This part closes a power module's case and supports three busbar connections. Datum: heat sink face z 0, module centre x 0, y 0.

- Housing window: 30.4 x 78.4 mm above a ledge at z 22, 28.4 x 76.4 mm below it. Deck top z 23. Rails along both long edges have inner faces at x ±14.2 and undersides at z 12.
- Terminal legs: upright strips 14 x 1.5 mm centred at y −20.5, 7.5 and 20.5. They pass through during fitting, then fold over to lie at z 29. Their 19 mm wide shoulders stop at z 21.
- M6 nuts, 10 mm across flats and 5.2 mm high, at y −28, 0 and 28. Screw tips reach z 20.5 and must not meet the circuit.

Loads: 5 Nm on a nut, 100 N up on a terminal. Keep 12 mm of creepage between legs. The gel below, surface at z 11, swells and must breathe. V-0, −40 to 125 °C, 200,000 a year.

I mould the lid in PBT-GF30 V0, with three pads rising to z 29 from a 1 mm rim on the ledge.

Each pad has a hexagonal pocket, 10.3 mm across flats at its mouth, over a blind well that ends at z 19. Between pocket and leg slot 1.5 mm of wall remains, below the slot's rounded edge. The slots are 14.6 x 1.7 mm, rounded at the top where the strip folds, with a funnel below to find the leg. Sleeves round them end at z 21 and stop the shoulders.

The nearest legs are 11.5 mm apart, less than the creepage asked. A barrier 3 mm deep between them makes the shortest path about 15 mm.

Six hooks catch under the rails. They are 1.2 mm thick at the root and about 9 mm long, and bend 0.6 mm: 1.5 × 1.2 × 0.6 / 9.1² = 1.3% strain, once. They need slides in the mould.

Four 1 mm holes in the middle pad, clear of the lug, let the case breathe.

The part in FreeCAD (millimetres):

```python
"""Lid."""

import math

import FreeCAD as App
import Part
from FreeCAD import Vector

WIDTH = 61.4
PITCH = 28
DRAFT, CORNER_R, EDGE_R = 0.75, 0.8, 0.4
WALL, ROOT_R, PLAY, SNUG = 2, 0.5, 0.2, 0.15
DECK_Z = 23
RAIL_Z = 12
CEILING_Z = DECK_Z - WALL
LEDGE_Z = DECK_Z - WALL / 2
PAD_W, PAD_L, PAD_Z = 30, 22, 29
SLOT_W, SLOT_L, FOLD_R = 14.6, 1.7, 1
LID_L = 2 * PITCH + PAD_L
VENT_D, VENT_X, VENT_Y = 1, 16.2, 7.2
NUT_AF = 10
NUT_Z, WELL_D, WELL_Z = 23.3, 6.6, 19  # floors of nut pocket and screw well
LEDGE_W, BOSS_WALL, RIB_T = 1, 1.5, 1.2
SLEEVE_W, FUNNEL, BARRIER_H = 19.6, 0.7, 3
HOOK_W, HOOK_T, BARB, BARB_LAND, BARB_L, OVERTRAVEL = 8, 1.2, 0.6, 0.5, 3, 0.1
ROOF_Z, CATCH_Z = PAD_Z - WALL, RAIL_Z - OVERTRAVEL
LEG_Y = 7.5
Z_AXIS = Vector(0, 0, 1)
POLES = [App.Placement(Vector(0, -PITCH, 0), App.Rotation()),
         App.Placement(),
         App.Placement(Vector(0, PITCH, 0), App.Rotation(Z_AXIS, 180))]  # AC, minus, plus


def at_poles(shape):
    return [shape.transformed(pole.toMatrix()) for pole in POLES]


def inset(z, end_z, draft=DRAFT):
    """How far a drafted wall moves in between two heights"""
    return abs(end_z - z) * math.tan(math.radians(draft))


def rectangle(w, l, z):
    x, y = w / 2, l / 2
    return Part.makePolygon([Vector(-x, -y, z), Vector(x, -y, z), Vector(x, y, z), Vector(-x, y, z), Vector(-x, -y, z)])


def rounded_rectangle(w, l, r, z):
    x, y = w / 2, l / 2
    k = r * (1 - math.sqrt(0.5))
    curves = [
        Part.LineSegment(Vector(r - x, -y, z), Vector(x - r, -y, z)),
        Part.Arc(Vector(x - r, -y, z), Vector(x - k, k - y, z), Vector(x, r - y, z)),
        Part.LineSegment(Vector(x, r - y, z), Vector(x, y - r, z)),
        Part.Arc(Vector(x, y - r, z), Vector(x - k, y - k, z), Vector(x - r, y, z)),
        Part.LineSegment(Vector(x - r, y, z), Vector(r - x, y, z)),
        Part.Arc(Vector(r - x, y, z), Vector(k - x, y - k, z), Vector(-x, y - r, z)),
        Part.LineSegment(Vector(-x, y - r, z), Vector(-x, r - y, z)),
        Part.Arc(Vector(-x, r - y, z), Vector(k - x, k - y, z), Vector(r - x, -y, z)),
    ]
    return Part.Wire([curve.toShape() for curve in curves])


def hexagon(flat_r, z):
    r = flat_r / math.cos(math.pi / 6)
    return Part.makePolygon([Vector(r * math.cos(i * math.pi / 3), r * math.sin(i * math.pi / 3), z)
                             for i in (0, 1, 2, 3, 4, 5, 0)])


def drafted_block(w, l, z, end_z, draft=DRAFT):
    d = inset(z, end_z, draft)
    return Part.makeLoft([rectangle(w, l, z), rectangle(w - 2 * d, l - 2 * d, end_z)], True, True)


def drafted_rounded_block(w, l, z, end_z):
    d = inset(z, end_z)
    return Part.makeLoft([rounded_rectangle(w, l, CORNER_R, z),
                          rounded_rectangle(w - 2 * d, l - 2 * d, CORNER_R - d, end_z)], True, True)


def drafted_hexagon(flat_r, z, end_z):
    return Part.makeLoft([hexagon(flat_r, z), hexagon(flat_r - inset(z, end_z), end_z)], True, True)


def drafted_pin(r, z, end_z):
    """A round pin that hangs down from z"""
    return Part.makeCone(r, r - inset(z, end_z), z - end_z, Vector(0, 0, z), -Z_AXIS)


def hook_pair():
    """Two snap arms that hang from a pad's side walls and lean out to the housing's rails"""
    root = PAD_W / 2 - LEDGE_W
    catch, tip = root + PLAY, CATCH_Z - BARB_L
    points = [(root, ROOF_Z), (root - HOOK_T - PLAY, ROOF_Z), (root - HOOK_T, CEILING_Z), (root - BARB - SNUG, tip), (root, tip),
              (catch + BARB, CATCH_Z - BARB_LAND), (catch + BARB, CATCH_Z), (catch, CATCH_Z), (root, CEILING_Z)]
    outline = Part.makePolygon([Vector(x, -HOOK_W, z) for x, z in points + points[:1]])
    arm = Part.Face(outline).extrude(Vector(0, 2 * HOOK_W, 0))
    arm = arm.common(drafted_block(WIDTH, HOOK_W, ROOF_Z, tip))
    return Part.makeCompound([arm, arm.mirror(Vector(0, 0, 0), Vector(1, 0, 0))])


def slot_edges(lid, z, sides):
    middles = [pole.multVec(Vector(0, LEG_Y + side * SLOT_L / 2, z)) for pole in POLES for side in sides]
    return [min(lid.Edges, key=lambda edge: edge.CenterOfMass.distanceToPoint(middle)) for middle in middles]


pocket, hooks = NUT_AF / 2 + SNUG, hook_pair()

lid = drafted_rounded_block(PAD_W, LID_L, LEDGE_Z, DECK_Z)
pad = drafted_rounded_block(PAD_W, PAD_L, LEDGE_Z, PAD_Z)
lid = lid.fuse(at_poles(pad)).removeSplitter()
lid = lid.makeFillet(EDGE_R, [e for e in lid.Edges if abs(e.CenterOfMass.z - PAD_Z) < 0.01])

# Spigot, hollows, and ribbed bosses round the nuts and screw tips
spigot = Part.Face(rounded_rectangle(PAD_W - 2 * LEDGE_W, LID_L - 2 * LEDGE_W, CORNER_R, CEILING_Z))
lid = lid.fuse(spigot.extrude(Vector(0, 0, LEDGE_Z - CEILING_Z))).removeSplitter()
hollow = drafted_rounded_block(PAD_W - 2 * WALL, PAD_L - 2 * WALL, CEILING_Z, ROOF_Z)
lid = lid.cut(at_poles(hollow)).removeSplitter()
lid = lid.makeFillet(ROOT_R, [e for e in lid.Edges if abs(e.CenterOfMass.z - ROOF_Z) < PLAY])
boss = drafted_hexagon(pocket + BOSS_WALL, ROOF_Z, CEILING_Z)
lid = lid.fuse(at_poles(boss)).removeSplitter()
rib = drafted_block(PAD_W - WALL, RIB_T, ROOF_Z, NUT_Z)
lid = lid.fuse(at_poles(rib)).removeSplitter()
well_boss = drafted_pin(WELL_D / 2 + BOSS_WALL, ROOF_Z, WELL_Z - BOSS_WALL)
lid = lid.fuse(at_poles(well_boss)).removeSplitter()

# Sleeves hold the legs while the lugs are folded, and end on their shoulders
sleeve = drafted_block(SLEEVE_W, SLOT_L + 2 * BOSS_WALL, ROOF_Z, CEILING_Z).translated(Vector(0, LEG_Y, 0))
lid = lid.fuse(at_poles(sleeve)).removeSplitter()

# Barriers under the grooves lengthen the creepage between the legs
barrier = drafted_block(PAD_W - 2 * LEDGE_W, RIB_T, CEILING_Z, CEILING_Z - BARRIER_H)
lid = lid.fuse([barrier.translated(Vector(0, y, 0)) for y in (-PITCH / 2, PITCH / 2)]).removeSplitter()
lid = lid.fuse(at_poles(hooks)).removeSplitter()

# Nut pockets over blind wells
lid = lid.cut(at_poles(drafted_hexagon(pocket, PAD_Z, NUT_Z)))
lid = lid.cut(at_poles(drafted_pin(WELL_D / 2, NUT_Z, WELL_Z)))

# Slots for the legs, rounded where the lug is folded over, with a funnel below; vents in the middle pad
slot = drafted_block(SLOT_W, SLOT_L, PAD_Z, CEILING_Z, -DRAFT).translated(Vector(0, LEG_Y, 0))
lid = lid.cut(at_poles(slot)).removeSplitter()
lid = lid.makeFillet(FOLD_R, slot_edges(lid, PAD_Z, [-1]))
lid = lid.makeChamfer(FUNNEL, slot_edges(lid, CEILING_Z, [-1, 1]))
vents = [Part.makeCylinder(VENT_D / 2, WALL, Vector(x, y, ROOF_Z))
         for x in (-VENT_X / 2, VENT_X / 2) for y in (-VENT_Y / 2, VENT_Y / 2)]
lid = lid.cut(vents)

result = lid
Part.show(result)
```
